Each propeller has two folding blades between a hub and an outer plate. The hub exists; we need the outer plate, 240,000 a year.

Heights are from the hub's flat face, positions from the rotor's axis. The blades turn on 10 mm shoulder screws at x ±42, whose shoulders run from 0 to 20. On each screw sit a 1 mm washer, the blade's 12 mm eye (36 mm across), another 1 mm washer of 34 mm, and a wave spring, 14 by 20 mm, 3 mm high when pressed with 100 N. Four M4 screws at x ±12, y ±23 pass through into the motor. An axle up to 20 mm thick and its 32 mm nut stand in the middle.

At full power each blade pulls outward with 4 kN. Parked, the blades must fold at least 100 degrees either way. The rotor is outdoors, in dust and spray.

With the hub alone, the 4 kN would bend each blade screw as a cantilever. The plate holds its outer end. By leverage it takes about 4 × 7 / 18.5 = 1.5 kN, or 50 MPa on the 3 mm of metal round the screw. A380 carries that, and the quantity suits a die casting, with the M4 holes cast and the two blade screw holes drilled.

The plate is 5.7 mm thick with its top at 20 mm, level with the shoulder's end. Pockets 2.7 mm deep take the springs, and 0.3 mm stays free over the washers, so the spring alone sets the blades' friction.

A 45 mm ring and four 9.2 mm posts reach down to the hub, so the M4 screws clamp metal on metal and never squeeze the blades. The ring's bore clears axle and nut. A folding blade stops against a post at about 106 degrees. The outline tapers toward the blade screws, where less width is needed.

The part in OpenSCAD (millimetres):

```openscad
// Blade clamp, the outer plate. The hub's flat face, height 0 in the brief, lies at z = 113 here.

$fn = 192;

DRAFT = 1.0;
SIDES = [-1, 1];
HUB_TOP = 113;
CLAMP_Z = 127.3;
CLAMP_TOP = 133;
HUB_POST_D = 9;
HUB_BORE = 36.5;
HUB_SCREWS = [for (x = [-12, 12], y = [-23, 23]) [x, y]];
BLADE_PIVOT = 42;
EYE_R = 18;
BLADE_SPRING_D = 20;
PIVOT_BORE_D = 10.1;
PIVOT_BORE_DEPTH = 8;
eps = 0.01;

function unit(v) = v / norm(v);

// Centre of the arc of radius r that rounds corner p between its neighbours a and b.
function arc_centre(a, p, b, r) =
    let (u = unit(a - p), v = unit(b - p))
    p + unit(u + v) * r / (norm(u - v) / 2);

// A convex plate through corners (x, y, radius), narrowing by the draft from z0 up to z1.
module pad(points, z0, z1, draft) {
    n = len(points);
    xy = [for (p = points) [p[0], p[1]]];
    h = z1 - z0;
    hull()
        for (k = [0 : n - 1]) {
            r = points[k][2];
            c = arc_centre(xy[(k + n - 1) % n], xy[k], xy[(k + 1) % n], r);
            translate([c[0], c[1], z0])
                cylinder(h = h, r1 = r, r2 = r - h * tan(draft));
        }
}

// A round boss, d across at z0, narrowing by the draft toward z1.
// It runs on along the same taper by "before" at z0 and "after" at z1.
module boss(centre, d, z0, z1, draft, before = 0, after = 0) {
    h = abs(z1 - z0);
    translate([centre[0], centre[1], z0])
        mirror([0, 0, z1 < z0 ? 1 : 0])
            translate([0, 0, -before])
                cylinder(h = h + before + after,
                         r1 = d / 2 + before * tan(draft),
                         r2 = d / 2 - (h + after) * tan(draft));
}

// The plate, ring and four posts that the blade hub and the blade clamp have in common.
module clamp_plate(z0, z1, ring_end) {
    reach = BLADE_PIVOT + EYE_R;
    difference() {
        union() {
            pad([[reach, 14, 16], [16, 30, 8], [-16, 30, 8], [-reach, 14, 16],
                 [-reach, -14, 16], [-16, -30, 8], [16, -30, 8], [reach, -14, 16]],
                z0, z1, 2);
            boss([0, 0], 45, z0, ring_end, DRAFT, before = eps);
            for (centre = HUB_SCREWS)
                boss(centre, HUB_POST_D + 0.2, z0, ring_end, DRAFT, before = eps);
        }
        boss([0, 0], HUB_BORE, ring_end, z1, DRAFT, before = eps, after = eps);
        for (centre = HUB_SCREWS)
            boss(centre, 5.1, ring_end, z1, DRAFT, before = eps, after = eps);
    }
}

difference() {
    clamp_plate(CLAMP_Z, CLAMP_TOP, HUB_TOP);
    for (s = SIDES) {
        // seats of the friction springs
        boss([s * BLADE_PIVOT, 0], BLADE_SPRING_D + 0.7, CLAMP_Z, CLAMP_TOP - 3, 2, before = eps);
        // pivot bores
        translate([s * BLADE_PIVOT, 0, CLAMP_TOP - PIVOT_BORE_DEPTH])
            cylinder(h = PIVOT_BORE_DEPTH + 1.5, d = PIVOT_BORE_D);
    }
}
```
